This block closes the front of a twin soft-serve freezer and holds three draw valves. The attendant takes it off daily by hand and must see whether it is clean.

Datum: the middle of the freezer's sealing face, 280 x 128 mm; x across, z up, depths forward.

- Cylinders: bore 95 at x = ±65. Shaft ends project 8 mm on their axes into bushes 14 across and 9 long, with a flange 20 across and 1 thick.
- Studs: M8 x 30 at x = ±120, z = ±49, with a 9 mm flange 1 mm high.
- Seals: two O-rings 101 x 4.
- Pistons: vertical at x = -68, 0, 68, depth 30. Body 28, nose 24 from z = -41.5 down to -53 when shut, lift 25. The outer ones draw one flavour each, the middle one both.
- Spouts: drop in from above; flange 23.8 across and 2 thick with its underside at z = -56, neck 20.8 below.
- A 12 x 12 magnet at x = 0, z = 43 proves the head is fitted.

Actuators can stall at 300 N downward. 200 a year.

Seeing residue decides the material: clear acrylic, milled from a block. Cutters leave acrylic matt, so the outer faces, bores and ports must be polished clear after milling, or the attendant can't see into them. A mould would not pay at 200 a year with walls this thick.

The flange is 276 x 126 x 18 mm. Three bosses 46 mm wide reach 50 mm forward, which leaves 6 mm of wall in front of each 28 mm bore. A web 32 mm deep joins them and covers the slanting ports.

Each bore steps from 28 to 24 at z = -43 and to 21 at z = -56, where the spout's flange rests. A stalled actuator loads that step with 300 / 98 mm² = 3 MPa.

Straight 16 mm ports feed the outer valves. Two 12 mm ports slant down to the middle one. They start well inside the O-ring grooves, so the sealing ring stays whole. The grooves are 3.2 mm deep and squeeze the rings 20 %.

The stud holes are 8.5 mm, close enough to centre the shafts' bushes. A 2 mm countersink clears the stud flanges, so the head seats flat.

The part in CadQuery (millimetres):

```python
"""Head."""

from math import radians, tan
import cadquery as cq

FRONT = (0, -1, 0)
DOWN = (0, 0, -1)
BOTH = (-1, 1)
BARREL_X = 65
PLATE_W = 280
PLATE_H = 128
PLATE_R = 16
HEAD_STUDS = [(s * 120, t * 49) for s in BOTH for t in BOTH]
HEAD_FLANGE, HEAD_T, HEAD_BOSS = 18, 50, 46
HEAD_HOLE, HEAD_SINK = 8.5, 2  # the studs centre the head and the beaters' bushes; a countersink clears each stud's flange
HEAD_SWITCH_Z, CODED_MAGNET = 43, (12, 12)  # behind the middle piston
PISTON_X = (-68, 0, 68)
PISTON_Y = -30
PISTON_BORE = 28
SEAT_BORE = 24
SEAT_Z0 = -56
SEAT_Z1 = -43
OUTLET_BORE = 21
PORT_Z, TWIST_AT = -33, (50, -20)  # the twist ports start clear of the O-ring grooves and slant down


def at_y(y):
    """The plane x, z at y; a positive extrusion goes to the front."""
    return cq.Workplane("XZ", origin=(0, y, 0))


def drill(body, points, way, d, depth, point=False, lead=0):
    """Holes from the points along way; point leaves the drill's cone, lead a chamfer at the mouth."""
    way = cq.Vector(way).normalized()
    for p in points:
        p = cq.Vector(p)
        body = body.cut(cq.Workplane(obj=cq.Solid.makeCylinder(d / 2, depth, p, way)))
        if point:
            tip = cq.Solid.makeCone(d / 2, 0, d / 2 / tan(radians(59)), p + way * depth, way)
            body = body.cut(cq.Workplane(obj=tip))
        if lead:
            sink = cq.Solid.makeCone(d / 2 + lead, d / 2, lead, p, way)
            body = body.cut(cq.Workplane(obj=sink))
    return body


def level(points, z):
    return [(x, y, z) for x, y in points]


def upright(points, y):
    return [(x, y, z) for x, z in points]


BARREL_AXES = [(s * BARREL_X, 0) for s in BOTH]
HEAD_RING, HEAD_CORD = 101, 4
MAGNET_POCKET = (CODED_MAGNET[0] + 0.1, CODED_MAGNET[1] + 0.3)  # the magnet is potted flush in food-grade epoxy
TWIST_PORTS = [
    (cq.Vector(s * TWIST_AT[0], 0, TWIST_AT[1]), cq.Vector(-s * TWIST_AT[0], PISTON_Y, PORT_Z - TWIST_AT[1]))
    for s in BOTH
]  # mouth, and the way to the middle bore

w, h = PLATE_W - 4, PLATE_H - 2
head = at_y(0).rect(w, h).extrude(HEAD_FLANGE).edges("|Y").fillet(PLATE_R)
head = drill(head, upright(HEAD_STUDS, 0), FRONT, HEAD_HOLE, HEAD_FLANGE, lead=HEAD_SINK)

boss = at_y(-HEAD_FLANGE).rect(HEAD_BOSS, h).extrude(HEAD_T - HEAD_FLANGE).edges("|Y").fillet(3)
for x in PISTON_X:
    head = head.union(boss.translate((x, 0, 0)))

# web round the twist ports
head = head.union(at_y(-HEAD_FLANGE).rect(2 * PISTON_X[2], h).extrude(14))

# grooves of the O-rings
grooves = (
    at_y(0)
    .pushPoints(BARREL_AXES)
    .circle((HEAD_RING + HEAD_CORD) / 2 + 2.7)
    .circle((HEAD_RING + HEAD_CORD) / 2 - 2.7)
    .extrude(0.8 * HEAD_CORD)
)
head = head.cut(grooves)

bores = [(x, PISTON_Y) for x in PISTON_X]
head = drill(head, level(bores, h / 2), DOWN, PISTON_BORE, h / 2 - SEAT_Z1, lead=1)
head = drill(head, level(bores, SEAT_Z1), DOWN, SEAT_BORE, SEAT_Z1 - SEAT_Z0, lead=1)
head = drill(head, level(bores, SEAT_Z0), DOWN, OUTLET_BORE, h / 2 + SEAT_Z0)
head = drill(head, upright(BARREL_AXES, 0), FRONT, 14, 9)
head = drill(head, [(0, 0, HEAD_SWITCH_Z)], FRONT, *MAGNET_POCKET)
head = drill(head, [(s * PISTON_X[2], 0, PORT_Z) for s in BOTH], FRONT, 16, -PISTON_Y - 5, point=True)
for mouth, way in TWIST_PORTS:
    head = drill(head, [mouth - way.normalized() * 12], way, 12, way.Length + 6, point=True)

result = head
```
